- Lever that a gloved hand swings to tighten steel strap; it joins a forked steel head to a round knob.
- Datum: the root, where the arm meets the head; the arm's axis runs from there to the knob.
- The head's tang enters the arm: 6.9 mm thick, 26.5 mm long, from 12 mm below the axis to 5.5 mm above. It has Ø6 cross holes 6 and 20.5 mm from the root, 3.5 mm below the axis.
- Knob: its centre belongs 226.5 mm from the root, its mouth at 197 mm. The bore is Ø12.7 at the mouth, Ø12.1 at its end, 35 mm deep; the neck round the mouth is Ø16.5.
- The hand may pull with 400 N at the knob's centre, up or down.
- The whole tool is carried all day, so weight counts.
- Used in rain. 2,000 a year.

A light lever that bends in one plane wants its metal at top and bottom. I forge it in C45, quenched and tempered, with a rounded back 15 mm wide, a web of about 5 mm and a bead along the lower edge. The flanks have forging draft, and the arm tapers towards the knob, where the moment fades.

The first 30 mm stay solid for the joint. A 7 mm slot, milled from below, takes the tang and leaves cheeks of 4 mm and a closed back above. Roll pins go through both. At 400 N the outer pin carries 400 x 220.5/14.5 = 6.1 kN, or 145 MPa on the 3.5 mm that it reaches into each cheek.

At the far end a 17.5 mm collar covers the knob's neck, and an 11.8 mm spigot, 33 mm long, is milled for gluing. It bends at 400 x 29.5/161 = 73 MPa. The arm is powder coated, with the slot, pin holes and spigot masked: 0.06 mm of powder on each wall would narrow the slot to 6.88 mm, too tight for the 6.9 mm tang, and the knob's glue needs bare steel.

CAD program (CadQuery, mm):

```python
"""Tension arm."""

import math
import cadquery as cq

FORGE_DRAFT = 5
ARM_W = 15
ARM_TOP = 9.5
ARM_FOOT = -12.5
TENSION_SOCKET = 30
COLLAR_X, COLLAR_L, COLLAR_D, SPIGOT_D, SPIGOT_L = 191, 6, 17.5, 11.8, 33
TENSION_PINS, TENSION_PIN_D = [(6, -3.5), (20.5, -3.5)], 6
TENSION_TANG = 26.5
TANG_W = 7
TANG_TOP = 5.5


def rounded(wire, corners):
    """The flat wire with its corners (x, y, radius) rounded."""
    face = cq.Face.makeFromWires(wire)
    for x, y, radius in corners:
        corner = min(face.Vertices(), key=lambda v: math.hypot(v.X - x, v.Y - y))
        face = face.fillet2D(radius, [corner])
    return face.outerWire()


def outline(*corners):
    """A wire through corners (x, y) or (x, y, radius)."""
    wire = cq.Workplane("XY").polyline([c[:2] for c in corners]).close().val()
    return rounded(wire, [c for c in corners if len(c) == 3])


def across(x, wire):
    """The wire stood up across the arm at x."""
    return wire.moved(cq.Plane.named("YZ", (x, 0, 0)).location)


def arm_section(x, top, half):
    """Half the arm at x: a round back on a flat side."""
    diagonal = half * math.sqrt(0.5)
    wire = (
        cq.Workplane("XY")
        .moveTo(top, 0)
        .threePointArc((top - half + diagonal, diagonal), (top - half, half))
        .lineTo(ARM_FOOT + 0.7, half)
        .lineTo(ARM_FOOT, 0)
        .close()
        .val()
    )
    return across(x, rounded(wire, [(ARM_FOOT + 0.7, half, 2)]))


def arm_flute(x, under, foot, web, bead):
    """What is hollowed out under the back at x, leaving a web and a bead."""
    return across(x, outline(
        (-16, -1), (foot - 0.1, -1), (foot + 0.4, bead, 1.6),
        (foot + 0.85 * bead, bead, 1.2), (foot + 1.25 * bead, web, 1.2),
        (under, web, 1.2), (under + 2.5, 10), (-16, 10),
    ))


def arm_forging(socket):
    half = ARM_W / 2
    flute = cq.Workplane(obj=cq.Solid.makeLoft([
        arm_flute(20, -0.7, -12.3, 2.5, 4.4),
        arm_flute(100, -0.7, -10.4, 2.5, 4.2),
        arm_flute(COLLAR_X + 3, -0.5, -6.2, 2.1, 3.2),
    ], True))

    # the flute stops at a drafted wall in front of the socket
    slope = math.tan(math.radians(2 * FORGE_DRAFT))
    beyond_socket = (
        cq.Workplane("XZ")
        .polyline([
            (socket + 1 + 2 * slope, -2), (COLLAR_X + 10, -2),
            (COLLAR_X + 10, 11), (socket + 1 - 11 * slope, 11),
        ])
        .close()
        .extrude(20, both=True)
    )
    flute = flute.intersect(beyond_socket)

    side = cq.Workplane(obj=cq.Solid.makeLoft([
        arm_section(0, ARM_TOP, half),
        arm_section(122, ARM_TOP, half),
        arm_section(COLLAR_X + 2, 5.6, 5.2),
    ], True)).cut(flute)

    end, tip, spigot = COLLAR_X + COLLAR_L, COLLAR_X + COLLAR_L + SPIGOT_L, SPIGOT_D / 2 + 1.1
    profile = outline(
        (COLLAR_X - 1, 0), (tip, 0), (tip - 1, spigot, 2.5), (end + 0.3, spigot),
        (end - 0.2, COLLAR_D / 2, 1.2), (COLLAR_X + 0.5, COLLAR_D / 2, 1.5),
    )
    collar = cq.Workplane("XY").add(profile).toPending().revolve(360, (0, 0, 0), (1, 0, 0))
    return side.union(side.mirror("XY")).union(collar)


def tang_slot(tang):
    return (
        cq.Workplane("XZ", origin=(0, TANG_TOP + 0.1, 0))
        .slot2D(2 * tang + TANG_W, TANG_W)
        .extrude(20)
    )


pin_holes = (
    cq.Workplane("XY")
    .pushPoints(TENSION_PINS)
    .circle(TENSION_PIN_D / 2)
    .extrude(ARM_W, both=True)
)

# the spigot is milled to fit the knob
milling = (
    cq.Workplane("YZ", origin=(COLLAR_X + COLLAR_L, 0, 0))
    .circle(COLLAR_D)
    .circle(SPIGOT_D / 2)
    .extrude(SPIGOT_L)
)

result = (
    arm_forging(TENSION_SOCKET)
    .cut(tang_slot(TENSION_TANG))
    .cut(pin_holes)
    .cut(milling)
)
```
